When a pipe crawler is stuck or without power, its crew pulls it out backwards by the tether. The tether's hook needs something to hold at the crawler's tail.

- Pull: 500 N straight back, at the middle.
- Fixing: two lugs on the hull, with outer faces 48 mm apart. Each has two M5 threads, 9 mm deep and 12 mm apart along the crawler, at one height. The front pair is 8 mm behind the hull's rear wall.
- The tether socket sits on the middle line, 22 mm above the screws. Its nut comes down to 10 mm above them, and its face is 18 mm behind the wall.
- The tether's plug needs 100 mm clear behind that face, and the hook must hold behind it.
- Standing in sewage; dragged over concrete.
- Quantity: 1,200 a year.

A U that runs below the plug and ends behind it puts the pull on the middle line and spreads it over both lugs. It is a strip 14 mm wide, laser-cut with its holes from 5 mm stainless 304 and bent twice. No welds means no seams to rust.

The cross bar decides the section. Taken as simply supported over 53 mm, it sees 500 x 53 / 4 = 6,600 N mm on 58 mm³, or 114 MPa, about half of the yield of 304. The legs carry only 250 N each.

The bar's inside stands 134 mm behind the hull's wall, so 116 mm stay free behind the socket's face. An inner bend radius of 20 mm is easy on 5 mm stock and lets the hook slide to the middle. At 14 mm wide the strip stays 3 mm below the socket's nut. Its ends are round about the front screws, so no corner catches.

The model, in OpenSCAD:

```openscad
// Tow bail. Its origin is on the floor under the crawler, midway between the axles; +y points to the tail and z up. The hull's rear wall is at y = 155, the screws at z = 78.

$fn = 96;

eps = 0.01;
CLEAR = 5.5;  // ISO 273 medium, M5
TOW_X = 24;
TOW_Z = 78;
TOW_TIP = 294;
TOW_BAR = 14;
TOW_T = 5;
TOW_R = 20;
TOW_SCREWS = [163, 175];


// A strip of half width half from y = start to tip, its corners at the tip rounded by r.
module plan(half, start, tip, r) {
    hull() {
        translate([-half, start]) square([2 * half, eps]);
        for (s = [-1, 1])
            translate([s * (half - r), tip - r]) circle(r);
    }
}


module slot(u0, u1, v, r) {
    hull()
        for (u = [u0, u1])
            translate([u, v]) circle(r);
}


// A flat bar bent to a U of outer half width half and inner radius r; its round ends are centred at y = start.
module u_bar(half, thick, start, tip, z, bar, r) {
    intersection() {
        translate([0, 0, z - bar / 2])
            linear_extrude(bar)
                difference() {
                    plan(half, start - bar, tip, r + thick);
                    plan(half - thick, start - bar - 1, tip - thick, r);
                }
        translate([-half - 1, 0, 0])
            rotate([90, 0, 90])
                linear_extrude(2 * half + 2)
                    slot(start, tip + 10, z, bar / 2 + 0.001);
    }
}


difference() {
    u_bar(TOW_X + TOW_T, TOW_T, TOW_SCREWS[0], TOW_TIP, TOW_Z, TOW_BAR, TOW_R);
    for (y = TOW_SCREWS)
        translate([0, y, TOW_Z])
            rotate([0, 90, 0])
                cylinder(d = CLEAR, h = 2 * (TOW_X + TOW_T + eps), center = true);
}
```
